The video aerial of a small quadcopter screws into a panel socket at the tail. This part carries the socket on one of the frame's posts.

1. The post is upright, round and knurled, 5 mm in diameter, with 20 mm between the decks above and below.
2. The socket has a flange with two holes for M2.5 screws, 12.2 mm apart. It is mounted with the holes one above the other, facing aft. Behind the flange a round body of up to 5.5 mm passes forward to the cable.
3. The aerial is long and gets knocked in crashes. The socket should yield and not break, yet hold its place in flight.
4. No tools or clamps on the post; the part is pushed on from above.

2,000 pieces a year are needed, one for each aircraft.

TPU of 95 Shore A lets the socket give when the aerial is struck, and lets the whole part turn on the post. The bore is 4.6 mm, 0.4 mm under the post, because the aerial has leverage; the grip is to be tested. The sleeve is 11 mm high, and a lead-in at its lower end starts it on the post.

Two ears, 3 mm thick, carry the flange. Their holes are 2.6 mm, 12.2 mm apart, and the gap between the ears is 5.9 mm, enough for the socket's body. The socket's axis is 8.3 mm from the post's and 3 mm from the sleeve, so a 5.5 mm body clears the sleeve by 0.25 mm. Over the ears the part is 18.5 mm high, so 1.5 mm is left between the decks.

The mould parts at the front of the ears, so their holes lie along its opening. The sleeve has 1 degree of draft that way, and one slide, drawn downward, forms the bore.

CAD program (CadQuery, mm):

```python
"""VTX mount. A sleeve with two ears, to which the video transmitter's aerial socket is screwed."""

import cadquery as cq

STANDOFF_D = 5
DRAFT = 1
SLEEVE_D = 8.5
VTX_BORE = STANDOFF_D - 0.4  # tighter, against the aerial's leverage
SLEEVE_LEAD = 0.4
VTX_H, VTX_BODY = 11, 5.3  # height, and reach toward the ears
VTX_CORNER_R, VTX_FRONT_R, VTX_BACK_R = 1.6, 1.4, 0.8
SMA_PITCH, SMA_HOLE_D = 12.2, 2.6  # standard two-hole SMA flange
SMA_X = 8.3  # from the standoff
SMA_EAR_D, SMA_EAR_T = 6.3, 3
SMA_EAR_R, SMA_BLEND = 2.6, 0.7


def pair(x, y):
    return [(x, y), (-x, y)]


def both_sides(corners):
    """A half outline, closed by its mirror image about the Y axis."""
    return corners + [(-x, y, r) for x, y, r in reversed(corners)]


def rounded(corners):
    """A polygon with a radius of its own at each corner."""
    points = [(x, y) for x, y, _ in corners]
    shape = cq.Sketch().polygon(points + points[:1])
    for x, y, radius in corners:
        shape = shape.reset().vertices(cq.selectors.NearestToPointSelector((x, y, 0))).fillet(radius)
    return shape.reset()


def sleeve_bore(diameter, height):
    """The bore of a soft mount, with a lead-in at its lower end."""
    r, z = diameter / 2, height / 2
    return (
        cq.Workplane("XZ")
        .polyline([(0, -z), (r + SLEEVE_LEAD, -z), (r, SLEEVE_LEAD - z), (r, z), (0, z)])
        .close()
        .revolve(360, (0, 0, 0), (0, 1, 0))
    )


r = SLEEVE_D / 2
ears = (0, r - SMA_EAR_T, 0)
inner, outer = (SMA_PITCH - SMA_EAR_D) / 2, (SMA_PITCH + SMA_EAR_D) / 2
tip, shoulder = -SMA_X - SMA_EAR_D / 2, -SMA_X + SMA_EAR_D / 2
fork = [(inner, -VTX_BODY, SMA_BLEND), (inner, tip, SMA_EAR_R), (outer, tip, SMA_EAR_R), (outer, shoulder, SMA_EAR_R),
        (VTX_H / 2, shoulder, SMA_BLEND), (VTX_H / 2, r, VTX_CORNER_R)]

sleeve = (
    cq.Workplane("XZ", origin=ears)
    .placeSketch(
        cq.Sketch()
        .push([((r - VTX_BODY) / 2, 0)])
        .rect(r + VTX_BODY, VTX_H)
        .reset()
        .vertices()
        .fillet(VTX_CORNER_R)
        .reset()
    )
    .extrude(SLEEVE_D - SMA_EAR_T, taper=DRAFT)
)
holes = (
    cq.Workplane("ZX", origin=ears)
    .pushPoints(pair(SMA_PITCH / 2, -SMA_X))
    .circle(SMA_HOLE_D / 2)
    .extrude(SMA_EAR_T, both=True)
)
mount = (
    cq.Workplane("ZX", origin=ears)
    .placeSketch(rounded(both_sides(fork)))
    .extrude(SMA_EAR_T)
    .union(sleeve)
    .faces("<Y").edges().fillet(VTX_FRONT_R)
    .faces(">Y").edges().fillet(VTX_BACK_R)
    .cut(holes)
    .cut(sleeve_bore(VTX_BORE, VTX_H))
)

result = mount
```
